Where an armoured fibre cable, 3.3 mm across, leaves its plug, it needs protection from bending tighter than a 30 mm radius in any direction. The support fits on a crimped metal sleeve, measured here from its front end: 4.23 in diameter to 1.2, 4.73 from 1.6 to 5.8, coned to 3.79 at 6.6, then a neck to 10.1 with a flared end. The plug's sliding grip surrounds the first 4.3, and the first 6.7 when pulled back; its opening is 7.4 by 6.26, narrowing 0.6° a side inward. There is room behind for a total length of 45 mm. The cable must stay free to slide in it before assembly; 400,000 a year.

Moulded TPE both bends and holds by its own stretch, so the boot needs no other fastening. Its bore is 4.35 on the 4.73 sleeve, a 9% stretch, and 3.6 on the neck; it runs free of the cable at 3.4. The bore only narrows toward the tip, so one core pin draws to the front.

Stretching also swells the outside. The front is therefore 5.7 as moulded, and about 6.0 when fitted, clear of the grip's narrowest 6.12. At 6.0 as moulded it would reach 6.28 and rub. Behind the grip it grows to 6.0, then tapers over the last 24 mm to 4.3.

Six pairs of 0.4 slots, crosswise in turn, let it bend every way. They leave webs 55% of the outside diameter wide and lie closer together toward the tip, so it is softest where the cable leaves. Blades in the two mould halves form them. The whole is 34.7 long.

The slots close before the boot bends to a 30 mm radius. Eleven pairs of 0.8 slots would not: near the tip, those that face the same way would lie 3.8 apart with the outside 2.3 from the axis, and close only at 3.8 × 2.3 / 0.8 = 11 mm. The six pairs lie about 4 mm apart, the first 2.4 from the tip. These close at about 8 × 2.25 / 0.4 = 45 mm, or 32 mm on the diagonal, where both sets close together. Closed slots in TPE still give under a hard pull, so the grade's hardness must be settled by bending a sample with the cable in it.

With its slots closed the boot has turned only about 26° to a side. A quarter turn at 30 mm would take 47 mm of boot, more than there is room for. A cable led off more sharply bends past the tip, where the boot doesn't guard it, so the sample must also show whether the cable's own stiffness holds the radius there.

The part in OpenSCAD (millimetres):

```openscad
// Boot.

$fn = 96;

FRAME_AT = 2.0;
FRAME_L = 21.7;
OVERTRAVEL = 0.3;  // room ahead of the boot for the plug's parts to snap together
FRAME_END = FRAME_AT + FRAME_L;
FLANGE_AT = FRAME_END + OVERTRAVEL;
FLANGE_L = 0.8;
POST_AT = FLANGE_AT + FLANGE_L;
GRIP_AT = 2.1;
GRIP_L = 27.0;
GRIP_TRAVEL = 2.4;
SLEEVE_L = 6.6;
SLEEVE_CONE = 0.8;
NECK_L = 3.5;
PLUG_L = 59.5;
BOOT_AT = POST_AT;
BOOT_FRONT_D = 5.7;
BOOT_D = 6.0;
BOOT_TIP_D = 4.3;
BOOT_TAPER_L = 24.0;
BOOT_SEAT_D = 4.35;  // as moulded; it stretches over the sleeve
BOOT_LEAD = 0.3;
BOOT_BORE = 3.6;  // tight on the sleeve's neck
BOOT_TAIL_BORE = 3.4;  // free on the jacket
// the slots close before a 30 mm radius
SLOTS = 6;
SLOT_W = 0.4;
LAST_SLOT = 2.4;
SLOT_STEP = 4.0;
SLOT_GROWTH = 0.07;
WEB_SHARE = 0.55;
BOOT_L = PLUG_L - BOOT_AT;
eps = 0.01;

// A solid of (diameter, z) corners, revolved about z.
module round_profile(corners) {
    rotate_extrude()
        polygon([for (c = corners) [c[0] / 2, c[1]]]);
}

// It narrows all the way from the mouth to the tip.
module boot_bore() {
    neck_end = SLEEVE_L + NECK_L;
    round_profile([
        [0, -eps],
        [BOOT_SEAT_D + 2 * BOOT_LEAD, -eps],
        [BOOT_SEAT_D + 2 * BOOT_LEAD, 0],
        [BOOT_SEAT_D, 2 * BOOT_LEAD],
        [BOOT_SEAT_D, SLEEVE_L - SLEEVE_CONE],
        [BOOT_BORE, SLEEVE_L + SLEEVE_CONE],
        [BOOT_BORE, neck_end],
        [BOOT_TAIL_BORE, BOOT_L],
        [BOOT_TAIL_BORE, BOOT_L + eps],
        [0, BOOT_L + eps],
    ]);
}

in_grip = GRIP_AT + GRIP_L - BOOT_AT;  // slimmer here, so that it clears the grip once it is stretched

module boot() {
    difference() {
        round_profile([
            [0, 0],
            [BOOT_FRONT_D, 0],
            [BOOT_FRONT_D, in_grip],
            [BOOT_D, in_grip + 2 * GRIP_TRAVEL],
            [BOOT_D, BOOT_L - BOOT_TAPER_L],
            [BOOT_TIP_D, BOOT_L],
            [0, BOOT_L],
        ]);
        boot_bore();
        // pairs of slots, crosswise in turn and closer toward the tip
        for (n = [0 : SLOTS - 1]) {
            back = LAST_SLOT + n * SLOT_STEP + n * (n - 1) / 2 * SLOT_GROWTH;
            web = WEB_SHARE * (BOOT_TIP_D + (BOOT_D - BOOT_TIP_D) * back / BOOT_TAPER_L);
            for (side = [0, 180])
                rotate(90 * (n % 2) + side)
                    translate([(web + BOOT_D) / 2, 0, BOOT_L - back])
                        cube([BOOT_D, BOOT_D, SLOT_W], center = true);
        }
    }
}

boot();
```
